Robot arm, 50 kg class: design the link from shoulder to elbow. It stands on one side of the machine. The datum is the shoulder axis in the machine's middle plane, with y to the left and z along the link.

- Shoulder reducer: output face at y -110, 210 across, eighteen M12 on 176.
- Elbow reducer: at z 870, same plane, 150 across, ten M10 on 122.
- Both outputs may enter the link by 5. The screws go in from the link's far side.
- Stop plates on the neighbours reach y -122, from radius 168 at the shoulder and 123 at the elbow. The elbow plate's screw heads reach y -128 at radius 140. Their buffers, at radius 192 and 147, must meet the link 28° either side of its upward line, and 17° and 37° behind its downward line.
- A 26 mm cable harness must pass from joint to joint, protected.

Peak torque is 8,390 N m at the shoulder and 3,060 at the elbow. Splash; 120 a year.

The harness needs a protected way and the load is bending, so the link is a hollow beam. I cast it in ductile iron on one core: stiff, cheap at 120 a year, and low enough on the arm for its weight to be borne.

Each end is a round hub, 162 and 120 in radius, just inside the stop plates. Each hub is open on the far side, so a straight key reaches every reducer screw. The floors under the screw heads are 25 and 20. Both reducer seats are milled from one zero without moving the casting, since their distance and parallelism set the arm's accuracy.

The beam's wall is 11. At its slimmest it is 152 wide and about 69 deep. Even the full 8,390 N m there gives some 70 MPa, so stiffness governs. Its inner side starts at y -127, 5 clear of the stop plates, and lies at about y -135 where the elbow plate's screw heads pass. Cast dogs beside the hubs reach y -107 and meet the buffers.

The part in build123d (millimetres):

```python
"""Lower arm."""

import functools
import math
from bisect import bisect
from collections import namedtuple
from itertools import accumulate
from build123d import *

X, Y, Z = Vector(1, 0, 0), Vector(0, 1, 0), Vector(0, 0, 1)
HERE = Plane.XY
Spot = namedtuple("Spot", "at d")  # a round machined face
Seat = namedtuple("Seat", "at steps")  # a stepped bore: (diameter, depth) from the mouth down; a third item is a smaller lead-in, or "plain" for none
Holes = namedtuple("Holes", "at spots size depth kind sunk", defaults=(0,))  # kind: clear, tapped, tapped through, reamed, plain, blind
PITCH = {3: 0.5, 4: 0.7, 5: 0.8, 6: 1.0, 8: 1.25, 10: 1.5, 12: 1.75, 16: 2.0, 20: 2.5}
TAP_DRILL = {3: 2.5, 4: 3.3, 5: 4.2, 6: 5.0, 8: 6.8, 10: 8.5, 12: 10.2, 16: 14.0, 20: 17.5}
CLEARANCE = {3: 3.4, 4: 4.5, 5: 5.5, 6: 6.6, 8: 9.0, 10: 11.0, 12: 13.5, 16: 17.5, 20: 22.0}
COUNTERBORE = {5: 10, 6: 11, 8: 15, 10: 18, 12: 20, 16: 26, 20: 40}
DRILL_POINT, JIG_DRILL_POINT = 140, 118
LEAD_IN = 0.8  # chamfer at the mouth of every seat
WIDE_PLAY = 0.1
STOCK = 3  # machining stock on castings
DRAFT = 1.1


def face(origin, out, along):
    return Plane(origin, along, out)


def polar(radius, angle):
    return radius * math.cos(math.radians(angle)), radius * math.sin(math.radians(angle))


def ring(circle, count, first=None):
    """A bolt circle; unless the first angle is given, it straddles the x axis."""
    return [polar(circle / 2, (180 / count if first is None else first) + k * 360 / count) for k in range(count)]


def home_mark(spot, out):
    """A drilled dot. Two face each other across each joint when it stands at zero; the encoder gives the angle within that motor turn."""
    return Holes(Plane(Vector(spot) + out, z_dir=out), [(0, 0)], 4, 2.5, "blind")


LOWER_ARM = 870
JOINT_Y = -110  # the output faces of the shoulder and elbow reducers
RANGES = {"turn": (-180, 180), "shoulder": (-90, 135), "elbow": (-80, 206), "roll": (-360, 360), "bend": (-125, 125), "twist": (-360, 360)}
Cycloid = namedtuple("Cycloid", "flange_d front seat circle count screw pilot length carrier out_circle out_count out_screw ratio")
SHOULDER_UNIT = Cycloid(295, 25, 55, 276, 16, 10, 255, 118, 210, 176, 18, 12, 139)  # size 380N
ELBOW_UNIT = Cycloid(221, 20, 42, 204, 12, 8, 186, 85, 150, 122, 10, 10, 121)  # size 125N
CYCLOID_RECESS = 5
STOP_R = 192
STOP_W = 48
DOG_ANGLE = 28
DOG_Y = -107
ARM_PARTING, ARM_WALL, HUB_FACE_Y = -160, 11, JOINT_Y + CYCLOID_RECESS
BEAM = [(z, -half, half, outer, inner, 3.5, ARM_PARTING) for z, half, outer, inner in (
    (40, 128, -232, -127), (150, 118, -232, -127), (260, 98, -228, -127), (400, 83, -220, -130),
    (540, 76, -212, -136), (680, 76, -205, -136), (780, 82, -200, -134), (850, 88, -197, -130))]
BEAM_AT = face((0, 0, 0), Y, Z)
Hub = namedtuple("Hub", "z r crown_r outer dish floor unit")
SHOULDER_HUB, ELBOW_HUB = Hub(0, 162, 140, -238, 104, 25, SHOULDER_UNIT), Hub(LOWER_ARM, 120, 106, -204, 75, 20, ELBOW_UNIT)
HubCuts = namedtuple("HubCuts", "inner seat outer floor holes cover_holes")


def hub_cuts(hub):
    inner, outer = face((0, HUB_FACE_Y, hub.z), Y, X), face((0, hub.outer, hub.z), -Y, X)
    floor = face((0, JOINT_Y - hub.floor, hub.z), -Y, X)
    return HubCuts(Spot(inner, 2 * hub.r + 4), Seat(inner, [(hub.unit.carrier + WIDE_PLAY, CYCLOID_RECESS)]), Spot(outer, 2 * hub.crown_r + 8), Spot(floor, 2 * hub.dish - 3),
                   Holes(floor, ring(hub.unit.out_circle, hub.unit.out_count), hub.unit.out_screw, hub.floor, "clear"), Holes(outer, ring(2 * hub.dish + 26, 4), 6, 11, "tapped"))


SHOULDER_CUTS, ELBOW_CUTS = hub_cuts(SHOULDER_HUB), hub_cuts(ELBOW_HUB)
ARM_MARKS = [home_mark((2 - hub.r, HUB_FACE_Y - 8, hub.z), -X) for hub in (SHOULDER_HUB, ELBOW_HUB)]
ELBOW_STOP_R, ELBOW_DOG_ANGLE, ELBOW_DOG_AT = 147, 10, sum(RANGES["elbow"]) / 2 - 90


def outline(points, at=HERE):
    """A polygon; a third number rounds that corner."""
    with BuildSketch(at) as sketch:
        Polygon(*[p[:2] for p in points], align=None)
        for u, v, radius in (p for p in points if len(p) > 2 and p[2]):
            fillet(sketch.vertices().sort_by_distance((u, v, 0))[0], radius)
    return sketch.sketch


def disc(d, at=HERE, spots=((0, 0),)):
    with BuildSketch(at) as sketch:
        with Locations(*spots):
            Circle(d / 2)
    return sketch.sketch


def oblong(length, width, radius=0, at=HERE, spots=((0, 0),)):
    with BuildSketch(at) as sketch:
        with Locations(*spots):
            RectangleRounded(length, width, radius) if radius else Rectangle(length, width)
    return sketch.sketch


def spin(points, at=HERE, mode=Mode.ADD):
    """Revolves an outline of (radius, height) about the plane's z."""
    revolve(outline(points, Plane(at.origin, at.x_dir, -at.y_dir)), Axis(at.origin, at.z_dir), mode=mode)


def push(sketch, amount, way=Z, mode=Mode.ADD):
    extrude(sketch, amount, dir=way, mode=mode)


def drafted(sketch, up, down, way):
    """A cast body on both sides of its parting plane."""
    for amount, side in ((up, way), (down, -way)):
        if amount:
            flat = sketch.face()
            extrude(flat if flat.normal_at().dot(side) > 0 else -flat, amount, taper=DRAFT)


def machine_face(*faces):
    for f in faces:
        push(disc(f.d, f.at) if isinstance(f, Spot) else oblong(f.length, f.width, 0, f.at), 4 * STOCK, f.at.z_dir, Mode.SUBTRACT)


def lead_in(step):
    return LEAD_IN if len(step) == 2 else 0 if step[2] == "plain" else step[2]


def bore(*seats):
    for seat in seats:
        points, top = [(0, 0)], 0
        for step in seat.steps:
            (d, depth), lead = step[:2], lead_in(step)
            points += [(d / 2 + lead, -top)] * bool(lead) + [(d / 2, -top - lead), (d / 2, -depth)]
            top = depth
        spin(points + [(0, -top)], seat.at, Mode.SUBTRACT)


def drill_size(holes):
    return {"clear": CLEARANCE, "tapped": TAP_DRILL, "tapped through": TAP_DRILL}.get(holes.kind, {}).get(holes.size, holes.size)


def drill_depth(holes):
    """To the end of the drill's full diameter: three pitches past a blind thread."""
    return holes.depth + {"tapped": 3 * PITCH.get(holes.size, 0), "reamed": 1, "plain": 0.5, "blind": 0}.get(holes.kind, STOCK)


def drill(*patterns):
    """Threads stand at their major diameter."""
    for holes in patterns:
        r, end = drill_size(holes) / 2, drill_depth(holes)
        mouth = holes.size / 2 if "tapped" in holes.kind else r
        points = [(0, STOCK), (COUNTERBORE[holes.size] / 2, STOCK), (COUNTERBORE[holes.size] / 2, -holes.sunk), (mouth, -holes.sunk)] if holes.sunk else [(0, 0), (mouth, 0)]
        if holes.kind == "tapped":
            points += [(mouth, -holes.depth), (r, -holes.depth), (r, -end), (0, -end - r / math.tan(math.radians(DRILL_POINT / 2)))]
        else:
            points += [(mouth, -end), (0, -end - r / math.tan(math.radians({"reamed": DRILL_POINT, "blind": JIG_DRILL_POINT}.get(holes.kind, 180) / 2)))]
        with BuildPart(mode=Mode.PRIVATE) as cutter:
            spin(points)
        add([holes.at.location * Pos(*spot) * cutter.part.solid() for spot in holes.spots], mode=Mode.SUBTRACT)


def section(x, y0, y1, z0, z1, n, mid, slope, side):
    """The outline across X at x: y0 to y1 wide at height mid, z0 to z1 high. n: 2 an ellipse, 3 full, 6 nearly square; (above, below) if they differ. Both halves lean in from mid by slope, the draft."""
    y, half, edges = (y0 + y1) / 2, (y1 - y0) / 2, []
    for high, power in zip((z1 - mid, z0 - mid), n if isinstance(n, tuple) else (n, n)):
        if abs(high) < 1e-6:
            edges.append(Edge.make_line((x, y1, mid), (x, y0, mid)))
            continue
        lean = min(slope * abs(high), 0.6 * half)
        turns = [k * math.pi / 400 for k in range(401)]
        rise = [abs(math.sin(t)) ** (2 / power) if 0 < k < 400 else 0 for k, t in enumerate(turns)]
        fine = [Vector(x, y + (half - lean * r) * math.copysign(abs(math.cos(t)) ** (2 / power), math.cos(t)), mid + high * r) for t, r in zip(turns, rise)]
        run = [0, *accumulate((b - a).length for a, b in zip(fine, fine[1:]))]
        spots = [(bisect(run, s := run[-1] * k / 12) - 1, s) for k in range(1, 12)]
        points = [fine[0], *(fine[i] + (fine[i + 1] - fine[i]) * ((s - run[i]) / (run[i + 1] - run[i])) for i, s in spots), fine[-1]]
        ways = [Vector(0, -lean, way * high).normalized() * (run[-1] / 12) for way in (1, -1)]
        edges.append(Edge.make_spline(points, ways, parameters=list(range(13)), scale=False))
    return Wire([edges[side < 0], Edge.make_line((x, y0, mid), (x, y1, mid))] if side else edges)


def rounded(s, depth, how):
    """Rows that close the end s over depth: a "dome", a barrel about "y" or "z" (which narrows at its tip, for draft), or "flat" with an edge of that radius."""
    x, y0, y1, z0, z1, n, mid = s
    y, out = (y0 + y1) / 2, []
    for f in (0.12, 0.2, 0.3, 0.4, 0.5, 0.6, 0.7, 0.8, 0.87, 0.93, 0.97, 0.99, 1):
        fy, fz = {"dome": (f, f), "y": (1, f), "z": (f, 1 - (1 - f) ** 4 * 1.3), "flat": (1, 1)}[how]
        edge = abs(depth) * (1 - f) * (how == "flat")
        out.append((x + depth * (1 - math.sqrt(1 - f * f)), y + (y0 - y) * fy + edge, y + (y1 - y) * fy - edge, mid + (z0 - mid) * fz + edge, mid + (z1 - mid) * fz - edge, n, mid))
    return out


def even(rows):
    """Rows at even steps, on curves that pass through the given ones and never overshoot them: a loft through uneven sections bulges."""
    flat = [(*r[:5], *(r[5] if isinstance(r[5], tuple) else (r[5], r[5])), r[6]) for r in rows]
    steps = [math.hypot(b[0] - a[0], max(abs(v - u) for u, v in zip(a[1:5], b[1:5]))) for a, b in zip(flat, flat[1:])]
    rates = [[(v - u) / h for u, v in zip(a, b)] for a, b, h in zip(flat, flat[1:], steps)]
    slopes = [rates[0], *([2 * p * q / (p + q) if p * q > 0 else 0 for p, q in zip(a, b)] for a, b in zip(rates, rates[1:])), rates[-1]]
    out, count = [], min(max(round(sum(steps) / 15), 20), 40)
    for i in range(count):
        s, k = i * sum(steps) / (count - 1), 0
        while k < len(steps) - 1 and s > steps[k]:
            s, k = s - steps[k], k + 1
        t, h = s / steps[k], steps[k]
        r = [(1 + 2 * t) * (1 - t) ** 2 * a + t * (1 - t) ** 2 * h * p + t * t * (3 - 2 * t) * b + t * t * (t - 1) * h * q for a, b, p, q in zip(flat[k], flat[k + 1], slopes[k], slopes[k + 1])]
        out.append((*r[:5], (r[5], r[6]), r[7]))
    return out


def laid(rows, wall, start, end, past):
    rows = [(*r[:5], r[5] if len(r) > 5 else 2.5, r[6] if len(r) > 6 else (r[3] + r[4]) / 2) for r in rows]
    if wall:
        slope = lambda k, i: (rows[min(k + 1, len(rows) - 1)][i] - rows[max(k - 1, 0)][i]) / (rows[min(k + 1, len(rows) - 1)][0] - rows[max(k - 1, 0)][0])
        rows = [(r[0], *(r[i] + wall * math.hypot(1, slope(k, i)) * (1 if i % 2 else -1) for i in range(1, 5)), *r[5:]) for k, r in enumerate(rows)]
    for way, how in ((1, start), (-1, end)):
        first, rest = (rows[0], rows[1:]) if way > 0 else (rows[-1], rows[-2::-1])
        first = (first[0] + way * (wall if how else -past * bool(wall)), *first[1:])
        rows = ((rounded(first, way * max(how[0] - wall, 1), how[1]) if how else [first]) + rest)[::way]
    return even(rows)


def body(rows, wall=0.0, start=None, end=None, side=0, past=1.0, draft=1.5, at=Plane.XY):
    """A smooth solid along X through rows (x, y0, y1, z0, z1, n, mid); n and mid may be left off; mid = z0 (a flat bottom) is for solid bodies with square or dome ends only.
    start, end: (depth, "dome", "y", "z" or "flat") closes that end inside the first or last x, round or with an edge radius, and the next row lies further in than depth; None cuts it square and leaves it open.
    With wall: the room inside, which runs past an open end. side: 1 or -1 gives only what lies above or below mid; a room then reaches 1 past it, so that a half shell is the one less the other. at: where X, Y and Z lie."""
    rows = [(*r[:6], r[6] - side * bool(wall)) for r in laid(rows, wall, start, end, past)]
    near = [(rows[max(k - 1, 0)], rows[min(k + 1, len(rows) - 1)]) for k in range(len(rows))]
    steep = [min(math.hypot(1, max(abs(b[1] - a[1]), abs(b[2] - a[2])) / (b[0] - a[0])), 4) for a, b in near]
    return Solid.make_loft([at * section(*r, math.tan(math.radians(draft)) * s, side) for r, s in zip(rows, steep)])


def arc_band(inner, outer, ends, set_back=0, at=HERE):
    """Part of a ring. ends: (angle, the side on which the band lies); its end faces stand set_back from those rays."""
    arcs = []
    for r in (inner, outer):
        first, last = (angle + side * math.degrees(math.asin(set_back / r)) for angle, side in ends)
        arcs.append([polar(r, angle) for angle in (first, (first + last) / 2, last)])
    with BuildSketch(at) as sketch:
        with BuildLine():
            for arc in arcs:
                ThreePointArc(*arc)
            for end in (0, -1):
                Line(arcs[0][end], arcs[1][end])
        make_face()
    return sketch.sketch


@functools.cache
def lower_arm_outside():
    with BuildPart() as casting:
        add(body(BEAM, at=BEAM_AT))
        drafted(arc_band(SHOULDER_HUB.r - 20, STOP_R + STOP_W / 2, [(-DOG_ANGLE, 1), (DOG_ANGLE, -1)], at=face((0, ARM_PARTING, 0), Y, Z)), DOG_Y - ARM_PARTING, 0, Y)
        drafted(arc_band(ELBOW_HUB.r - 20, ELBOW_STOP_R + STOP_W / 2, [(-ELBOW_DOG_AT - ELBOW_DOG_ANGLE, 1), (ELBOW_DOG_ANGLE - ELBOW_DOG_AT, -1)], at=face((0, ARM_PARTING, LOWER_ARM), Y, -Z)), DOG_Y - ARM_PARTING, 0, Y)
        for hub in (SHOULDER_HUB, ELBOW_HUB):
            inner, outer = HUB_FACE_Y + STOCK, hub.outer - STOCK
            spin([(0, inner), (hub.r - 2, inner), (hub.r, ARM_PARTING - 1), (hub.r - 3, (ARM_PARTING + outer) / 2, 60), (hub.crown_r, outer), (0, outer)], face((0, 0, hub.z), Y, -Z if hub.z == 0 else Z))
    return casting.part


@functools.cache
def lower_arm_room():
    with BuildPart() as room:
        add(body(BEAM, ARM_WALL, past=-12, at=BEAM_AT))
        for hub in (SHOULDER_HUB, ELBOW_HUB):
            floor = JOINT_Y - hub.floor - STOCK + 1
            spin([(0, floor), (hub.dish, floor), (hub.dish + 2, hub.outer - STOCK), (0, hub.outer - STOCK)], face((0, 0, hub.z), Y, -Z if hub.z == 0 else Z))
    return room.part


with BuildPart() as arm:
    add(lower_arm_outside())
    add(lower_arm_room(), mode=Mode.SUBTRACT)
    for cuts in (SHOULDER_CUTS, ELBOW_CUTS):
        machine_face(cuts.inner, cuts.outer, cuts.floor)
        bore(cuts.seat)
        drill(cuts.holes, cuts.cover_holes)
    drill(*ARM_MARKS)

result = arm.part
```
